Inside a water cannon's nozzle, this part sets the flow: 15 L/s with 7 bar in front of it. Water arrives through a 60 mm bore. The nozzle's body offers a seat 17.5 mm long and up to 66 mm across, then a shoulder where it opens to 72 mm. A 14 mm stem runs through the centre and holds a baffle, whose nose is 9 mm beyond the shoulder. With a sharp-edged opening here, the stream shrinks to about two thirds of the open area. Grit up to 5 mm must pass. Pressure reaches 10 bar, and the part must come out from the front for cleaning or exchange. One goes in each of 60 nozzles a year.

At 7 bar the water leaves at 37 m/s, so 15 L/s needs a stream of 400 mm² and, as the stream here is about three quarters of the opening, an opening of about 533 mm². Round the 14 mm stem that means a 29.6 mm bore: 534 mm², in a ring 7.8 mm wide that passes the grit.

The bore narrows from 60 mm in a straight cone and ends in a 3 mm land with sharp edges. Two thirds holds for a plain sharp-edged opening, but behind this cone, which lies at 42° to the axis, the stream shrinks only to about three quarters. A 31 mm bore, sized for two thirds, would give 450 mm², or 17 L/s at 7 bar: about 12% too much, and at 10 bar a recoil of about 900 N instead of 800 N. The three quarters is itself an estimate. So the first one is bored to 29 mm, for about 14 L/s in a ring 7.5 mm wide, and opened in small steps under a flow test, before it is anodised, until it passes 15 L/s; the others then get that bore.

At 10 bar the water pushes the part forward with up to 2.7 kN. An M66 × 1.5 thread, 14 mm long, holds it and still lets it unscrew from the front. A 71.6 mm rim seats on the shoulder and fixes its place, and two 5 mm holes in the face take a pin spanner. It is turned from 6061-T6 bar and hard anodised, because grit would soon round a bare edge.

The model, in build123d:

```python
"""Nozzle throat. The water flows toward +z, and the body's shoulder is at z = 322."""

from math import cos, radians, sin
from build123d import *

PIPE_ID = 60
# JET_D is the bore that should pass 15 L/s at 7 bar; the first one starts at 29 and is opened under a flow test
JET_D, JET_FROM, JET_TO, JET_THREAD, JET_RIM, JET_RIM_T, JET_PINS = 29.6, 305, 325, 66, 72, 3, (25, 5)  # the last: radius and size of the spanner's holes


def polar(r, angle, about=(0, 0)):
    return about[0] + r * cos(radians(angle)), about[1] + r * sin(radians(angle))


def ring_of(r, count, first=0, about=(0, 0)):
    return [polar(r, first + k * 360 / count, about) for k in range(count)]


def polygon(plane, points):
    with BuildSketch(plane) as s:
        Polygon(*points, align=None)
    return s.sketch


def disc(plane, d, places=((0, 0),)):
    with BuildSketch(plane) as s:
        with Locations(*places):
            Circle(d / 2)
    return s.sketch


def half_section(*points, plane=Plane.XZ):
    """The half section of a turned piece: (r, z), or (r, z, c) for a corner with a chamfer of c."""
    out = []
    for before, p, after in zip((points[-1], *points), points, (*points[1:], points[0])):
        here = Vector(p[:2])
        out += [here + (Vector(q[:2]) - here).normalized() * p[2] for q in (before, after)] if len(p) > 2 else [here]
    return polygon(plane, out)


def drill(plane, places, d, depth):
    extrude(disc(plane, d, places), -depth, mode=Mode.SUBTRACT)


JET_SEAT = JET_TO - JET_RIM_T

thread, rim, (pins, d) = JET_THREAD / 2, JET_RIM / 2 - 0.2, JET_PINS
with BuildPart() as p:
    revolve(half_section((PIPE_ID / 2, JET_FROM), (thread, JET_FROM, 1), (thread, JET_SEAT - 3), (thread - 1.2, JET_SEAT - 3), (thread - 1.2, JET_SEAT), (rim, JET_SEAT), (rim, JET_TO, 0.5),
                         (JET_D / 2, JET_TO), (JET_D / 2, JET_SEAT)), Axis.Z)
    drill(Plane.XY.offset(JET_TO), ring_of(pins, 2, 90), d, d)

result = p.part
```
